A bump trap hangs from a rotary evaporator's vapour duct by this part alone. The duct ends in a standard 24/40 male joint, 1 in 10 on diameter; measured from the part's lower seam, its 20.0 mm tip sits at 10 mm and its 24.0 mm large end at 50 mm. At the seam the part joins a borosilicate 3.3 neck, 29.5 mm outside and 24.5 mm inside, permanently and vacuum-tight. The customer's size 24 clip needs a rim 34.5 mm over at the mouth. A flask below loads the trap with 11.3 N across the axis, 197 mm under the seam, and the whole turns at up to 280 rpm. Expect solvents, a 200 °C oven and 2,000 pieces a year.

The duct's cone wedges in a ground bore that starts about 9 mm above the seam, just short of the cone's tip, so a cone of nominal size stays on the ground face. The throat below opens out to the neck's 24.5 mm, which gives the grinding wheel room to run out. A 1 mm radius at the mouth leads the cone in.

Borosilicate 3.3 matches the neck. Tube of 28 × 3.2 mm is tooled hot over a mandrel and its mouth rolled into a round bead, 34.5 mm over, for the clip. The first 5 mm above the seam are plain tube of the neck's own section, so that like walls meet in the flame.

The wall round the taper is 3.5 mm. At the waist, where the outside narrows to about 27 mm, the flask's 2.3 N m gives about 1.7 MPa. The bore is ground on the annealed trap, because sealing heat could distort a finished taper.

The part in CadQuery (millimetres):

```python
"""Socket. 24/40 socket with a bead for the clip; its foot widens to the neck. stock: left for grinding."""

import cadquery as cq

JOINT_R = 24 / 2
TAPER = 1 / 10  # on the diameter
WALL = 2
TAIL = 5  # plain tube at the foot, which keeps the sealing flame off the taper
NECK_R = 29.5 / 2
NECK_WALL = 2.5  # the foot has the same wall, so that like meets like at the seam
SOCKET_LENGTH = 50
SOCKET_WALL = 3.5
THROAT_HEIGHT = TAIL + 3.5
BEAD_R = 34.5 / 2
BEAD_HEIGHT = 4
LEAD_IN = 1


def on_socket(height, offset=0):
    """A point of the socket's ground bore, or one that lies outside it by offset."""
    return JOINT_R - (SOCKET_LENGTH - height) * TAPER / 2 + offset, height


def corner(point):
    return cq.selectors.NearestToPointSelector((*point, 0))


def tangent_arc(start, tangent, end):
    return cq.Edge.makeTangentArc(cq.Vector(*start), cq.Vector(*tangent), cq.Vector(*end))


stock = 0

mouth, throat = on_socket(SOCKET_LENGTH, -stock), on_socket(THROAT_HEIGHT, -stock)
foot, under_bead = on_socket(THROAT_HEIGHT, SOCKET_WALL), on_socket(SOCKET_LENGTH - BEAD_HEIGHT, SOCKET_WALL)
bead_top = (BEAD_R - BEAD_HEIGHT / 2, SOCKET_LENGTH)
tail = [(NECK_R - NECK_WALL, TAIL), (NECK_R - NECK_WALL, 0), (NECK_R, 0), (NECK_R, TAIL)]

section = (
    cq.Sketch()
    .segment(bead_top, mouth)
    .segment(mouth, throat)
    .edge(tangent_arc(tail[0], (0, 1), throat))
    .segment(tail[0], tail[1])
    .segment(tail[1], tail[2])
    .segment(tail[2], tail[3])
    .edge(tangent_arc(tail[3], (0, 1), foot))
    .segment(foot, under_bead)
    .edge(tangent_arc(bead_top, (1, 0), under_bead))
    .assemble()
    .reset()
    .vertices(corner(mouth))
    .fillet(LEAD_IN + stock)
    .reset()
    .vertices(corner(throat) + corner(under_bead))
    .fillet(WALL / 2)
    .reset()
    .vertices(corner(foot))
    .fillet(WALL)
    .reset()
)

result = cq.Workplane("YZ").placeSketch(section).revolve(360, (0, 0, 0), (0, 1, 0))
```
